A robot's forearm hangs on a 4 mm steel plate that enters its domed top through a slot. The forearm swings 90 degrees, so the slot has to be long, and it would swallow a child's finger. Design the piece that fills it.

Take the elbow axis as origin, with y to the back and z up, and depth from the plate's inner face (0) to its outer face (4). The slot runs from depth -0.8 to 4.8. The dome's skin there has a radius of 36.8 at depth 0 and 39.1 at depth 4. As the forearm hangs, its sides run straight down from the axis, and the slot ends 20 below it. The plate is 30 wide where it goes up, and round with radius 15 at the axis. Two legs, 12 wide, run down at 45 degrees, the front one to radius 40 and the rear one to 30, with M3 threads at (±17, -17); a screw head sits at (-24, -24).

A bearing boss of radius 11 turns on the axis inside depth -4. A 3 mm lead runs up the plate's rear edge, and a cable tie round both holds it at height 26. A driver must reach a screw at (0, -28) through your piece. Green gloss, 20 a year.

A flap or brush would leave a gap at some angle. A ring about the elbow axis doesn't: the slot slides round it, and it looks the same wherever the forearm stands. I fix it to the plate, which stays still while the forearm turns.

The rim is as thick as the plate, 4 mm, which leaves 0.8 mm on each side in the slot. Its outside slopes from radius 36.5 to 38.7 mm, so it lies within half a millimetre of the dome's skin. Past the dome the forearm's sides run straight, and the rim sinks away from them, to 6 mm under the skin at the slot's ends. A 2.5 mm flange behind the plate takes two M3 screws at (±17, -17). It starts at radius 19 mm, well clear of the bearing boss.

The plate's outline is cut out of the rim with 0.2 mm of play. At the top the ring is open for the plate and for the lead behind it. In front of the plate it is cut back 2.5 mm, up to height 29, to let the cable tie pass. Two 7 mm holes clear the screw head and let the driver through. It is sintered in PA12 lying flat, then filled and painted.

The model, in FreeCAD:

```python
"""Elbow shutter left, drawn where it stands in the robot: the elbow axis runs along x at y 0, z 480, and depth 0 is at x 201."""

import math
import FreeCAD as App
import Part
from FreeCAD import Vector

ELBOW_Z = 480
POD_R = 46
PLATE = 4
CLEAR = {3: 3.4, 4: 4.5, 5: 5.5}  # ISO 273 medium
SERVO_FRONT = -10
SERVO_TAIL = 30
LINK_X = 205
LINK_W = 30
TAIL_ANGLE = 45
SHUTTER = [(19, 0), (19, -2.5), (30, -2.5), (32, 0), (36.5, 0), (38.7, PLATE), (29, PLATE), (29, 0)]  # radius, and height from the elbow plate's inner face


def paired(*points):
    return [(s * x, y) for s in (1, -1) for x, y in points]


def polar(r, angle):
    return r * math.cos(math.radians(angle)), r * math.sin(math.radians(angle))


TAIL = (SERVO_FRONT + SERVO_TAIL) / 2 + 48 / 2
CRADLE_TAIL = [polar(TAIL, 270 - TAIL_ANGLE)]
SHUTTER_HOLES = paired(polar(24, 270 - TAIL_ANGLE))
FOREARM_HOLES = [(0, -28), (0, -50)]


def flank(x, y, depth=0):
    """A point on the elbow plate's inner face, from the elbow axis; depth runs along +x."""
    return Vector(LINK_X - PLATE + depth, x, ELBOW_Z + y)


def block(x, y, z):
    """A box between limits on the flank; z is a half width."""
    return Part.makeBox(2 * z, x[1] - x[0], y[1] - y[0], flank(x[0], y[0], -z))


def rods(points, d, z0, z1):
    """Cylinders at points of the flank, from depth z0 to z1."""
    return [Part.makeCylinder(d / 2, z1 - z0, flank(x, y, z0), Vector(1, 0, 0)) for x, y in points]


def elbow_plate_leg(length, angle, grow=0.0):
    """A leg of the elbow plate, from the elbow axis to its round end."""
    r = 6 + grow
    along = Vector(0, *polar(1, angle))
    side = Vector(0, *polar(r, angle + 90))
    start = flank(0, 0)
    end = start + along * length
    outline = Part.Wire([
        Part.LineSegment(start - side, end - side).toShape(),
        Part.Arc(end - side, end + along * r, end + side).toShape(),
        Part.LineSegment(end + side, start + side).toShape(),
        Part.LineSegment(start + side, start - side).toShape(),
    ])
    return Part.Face(outline).extrude(Vector(PLATE, 0, 0))


def make_elbow_shutter_left():
    """A ring on the elbow plate that fills the forearm's slot at every angle, flush with the dome."""
    profile = Part.makePolygon([flank(r, 0, h) for r, h in SHUTTER + SHUTTER[:1]])
    part = Part.Face(profile).revolve(flank(0, 0), Vector(1, 0, 0), 360)

    lug = math.hypot(*SHUTTER_HOLES[0])
    cuts = [
        elbow_plate_leg(TAIL, 270 - TAIL_ANGLE, 0.2),
        elbow_plate_leg(lug, 270 + TAIL_ANGLE, 0.2),
        block((-LINK_W / 2 - 2.5, 0), (0, 29), 10),
        block((-LINK_W / 2 - 0.2, LINK_W / 2 + 5), (0, POD_R), 10),
    ]
    cuts += rods(SHUTTER_HOLES, CLEAR[3], -3, 0)
    cuts += rods(CRADLE_TAIL, 7, PLATE - 10, PLATE)
    cuts += rods(FOREARM_HOLES[:1], 7, -3, PLATE)
    for tool in cuts:
        part = part.cut(tool)
    return part.removeSplitter()


result = make_elbow_shutter_left()
Part.show(result)
```
